A 40 mm servo motor of 0.45 kg stands shaft down in a robot's forearm and drives a belt that pulls with up to 66 N; it needs a mount that slides ±2 mm along the arm to tension that belt. With the motor's axis at the post tops as datum, the four posts have M4 threads at x = ±13, y = ±36. The motor has a Ø30 pilot, 2.5 mm high, and two M4 screws diagonally on Ø46. A second belt passes over the plate from z = 10 upward, with one run on each side of the motor at y = ±23.5 to ±27.3. The neighbouring drive begins at x = 23.9 when it is in the middle of its own slots, in which it slides ±2 as well. Yearly need: 1,000, for dry surroundings.

A flat plate is enough here, since the motor's flange lies right on it. I cut it by laser from 4 mm S235, tap the motor's two M4 holes and zinc plate it. Steel gives those threads enough hold in 4 mm; in aluminium I would want a thicker plate.

The height works out: plate 4, washer 0.8 and screw head 4 make 8.8, below the belt at 10. The motor's own screws reach 4 + 5 + 4 = 13, but their heads end at y = ±19.8, between the belt's two runs. Four slots, 4.5 wide, give the ±2 of travel.

The hole for the pilot is 30.2, a loose fit straight from the laser, because the belt's tension decides where the motor ends up and nothing else has to line up with it. At the rear the plate stops at 20.5, 3.4 short of the neighbouring drive, which leaves 1.4 when it slides back by 2. That is too little if the neighbour comes forward by its own 2: the two would then overlap by 0.6. Trimming the plate is no cure, since the motor itself reaches x = 20 and would still touch. So with this plate right back, the neighbour may come forward by 1 at most, and the assembly instructions must say so.

The model, in OpenSCAD:

```openscad
// Roll plate.

$fn = 96;

CLEARANCE_4 = 4.5;
FRAME_40_PILOT = 30;
FRAME_40_CIRCLE = 46;
FRAME_40_SCREW = 4;
FRAME_40_SCREWS = 2;
PLATE_THICK = 4;
SLOT_TRAVEL = 4;
ROLL_POST_Y = 36;
ROLL_SLOTS = [for (x = [-13, 13], side = [1, -1]) [x, side * ROLL_POST_Y]];
ROLL_PLATE = [-22, 20.5, 43];  // front, rear, half width
MOTOR_HOLE = FRAME_40_PILOT + 0.2;
MOTOR_40_HOLES = bolt_circle(FRAME_40_SCREWS, FRAME_40_CIRCLE, -45);

function bolt_circle(count, diameter, start = 0, x = 0) = [
    for (k = [0 : count - 1])
        let (angle = start + k * 360 / count)
        [x + diameter / 2 * cos(angle), diameter / 2 * sin(angle)]
];

module slot(travel, width) {
    hull()
        for (x = [-travel / 2, travel / 2])
            translate([x, 0])
                circle(d = width);
}

module motor_plate_outline(size, slots, hole = MOTOR_HOLE) {
    front = size[0];
    rear = size[1];
    half = size[2];
    difference() {
        translate([(front + rear) / 2, 0])
            offset(r = 4)
                offset(delta = -4)
                    square([rear - front, 2 * half], center = true);
        for (spot = slots)
            translate(spot)
                slot(SLOT_TRAVEL, CLEARANCE_4);
        circle(d = hole);
    }
}

linear_extrude(PLATE_THICK)
    difference() {
        motor_plate_outline(ROLL_PLATE, ROLL_SLOTS);
        for (spot = MOTOR_40_HOLES)
            translate(spot)
                circle(d = FRAME_40_SCREW);
    }
```
